Design the shaft of a 2,000 rpm servo motor, 4,000 a year. Stations are in mm behind the mounting face. A pulley clamps on a plain 35 mm (+0.01/0) end that reaches −79; its belt pulls up to 4,400 N at −58.5. A lip seal for a 40 mm shaft runs from −2.5 to 4.5. The front bearing, 40 mm bore, lies from 10 to 28 with a 1.75 mm snap ring before it. Next comes a brake hub of 42 mm bore from 28 to 77, on a 12 × 6 × 32 mm key centred at 52. Two stainless rotor plates of 42 mm bore, their outer faces at 110 and 197, carry 35 Nm by friction alone, up to 130 °C. The rear bearing, 25 mm bore, lies from 242 to 257. Behind it a coupling's 4 mm wide tongue reaches forward to 258. Axial load is 1,300 N.

The parts go on from both ends, so the shaft steps down both ways from a 50 mm collar between 77 and 110 mm. The collar stops the brake hub on one side and the rotor on the other.

It is C45, turned, with keyway and coupling slot milled. The seal's track should be hardened against the lip, and the bearing journals are ground. Worst bending is at the snap-ring groove, 37.5 mm across its floor: 4,400 N × 68.5 mm = 301 Nm, or 58 MPa nominal, which its sharp corners raise. The step to 35 mm sees 57 MPa.

The hub's seat is 42.03 mm, since a key helps it. The rotor's seat is 42.08 mm: stainless plates grow more than the shaft, and warming by 110 °C takes about 0.027 mm off the fit. Behind the rotor the shaft necks to 32 mm, where bending is low. The end slot is 4 mm wide and 3.5 mm deep, which leaves the tongue 0.5 mm of end play.

CAD program (CadQuery, mm):

```python
"""Shaft."""

import math
import cadquery as cq

CORE_START = 116
CORE_END = 191
REAR_END = 259
LEAD = 0.5
PILOT_H = 3
FRONT_BEARING = (40, 80, 18)
FRONT_BEARING_Z = 10
KEEPER_Z = FRONT_BEARING_Z + FRONT_BEARING[2]
END_PLATE_T = 6
PACK_Z = CORE_START - END_PLATE_T
HUB_END = 77
KEY = (12, 6, 32)
KEY_Z = 52
KEY_DEPTH = 3.9
REAR_BEARING = (25, 52, 15)
WAVE_GAP = 2
REAR_BEARING_Z = REAR_END - WAVE_GAP - REAR_BEARING[2]
SHAFT_D, SHAFT_TIP = 35.005, -79
SEAL_TRACK, FRONT_JOURNAL, REAR_JOURNAL = 39.9, 40.005, 25.005
SEAT, HUB_FIT, PACK_FIT, COLLAR, NECK, TAIL, SHAFT_END = 42, 0.03, 0.08, 50, 32, 22, 261
RING_GROOVE = (37.5, 1.85)
CENTRE_HOLE = 6
TONGUE = 4
SLOT_DEPTH = 3.5

RING_Z = FRONT_BEARING_Z - RING_GROOVE[1]
HUB_SEAT_Z, PACK_END = KEEPER_Z + 1, CORE_END + END_PLATE_T + 2
SHAFT_FRONT = [(SEAT + HUB_FIT, HUB_SEAT_Z, LEAD), (FRONT_JOURNAL, RING_Z, 0), (SEAL_TRACK, -PILOT_H - 1, 1.5), (SHAFT_D, SHAFT_TIP, 1)]
SHAFT_REAR = [(SEAT + PACK_FIT, PACK_END, 1), (NECK, REAR_BEARING_Z, LEAD), (REAR_JOURNAL, REAR_BEARING_Z + REAR_BEARING[2], LEAD), (TAIL, SHAFT_END, LEAD)]


def shaft_steps(steps, start):
    """The outline (r, z) from one end of the collar to that end of the shaft."""
    way = math.copysign(1, steps[0][1] - start)
    points = [(COLLAR / 2, start - way * LEAD), (COLLAR / 2 - LEAD, start)]
    for d, end, lead in steps:
        points += [(d / 2, start), (d / 2, end - way * lead)]
        if lead:
            points.append((d / 2 - lead * 0.6, end))
        start = end
    return points


centre = CENTRE_HOLE / 2 / math.tan(math.radians(30))
outline = [
    (0, SHAFT_TIP + centre),
    (CENTRE_HOLE / 2, SHAFT_TIP),
    *shaft_steps(SHAFT_FRONT, HUB_END)[::-1],
    *shaft_steps(SHAFT_REAR, PACK_Z),
    (CENTRE_HOLE / 2, SHAFT_END),
    (0, SHAFT_END - centre),
]
shaft = cq.Workplane("XZ").polyline(outline).close().revolve(360, (0, 0, 0), (0, 1, 0))

ring_groove = (
    cq.Workplane("XY", origin=(0, 0, RING_Z))
    .circle(COLLAR / 2)
    .circle(RING_GROOVE[0] / 2)
    .extrude(RING_GROOVE[1])
)
keyway = (
    cq.Workplane("XZ", origin=(0, SEAT / 2 - KEY_DEPTH, KEY_Z))
    .slot2D(KEY[2], KEY[0], 90)
    .extrude(-KEY[1])
)
tongue_slot = (
    cq.Workplane("XY", origin=(0, 0, SHAFT_END))
    .rect(COLLAR, TONGUE)
    .extrude(-SLOT_DEPTH)
)

result = shaft.cut(ring_groove).cut(keyway).cut(tongue_slot)
```
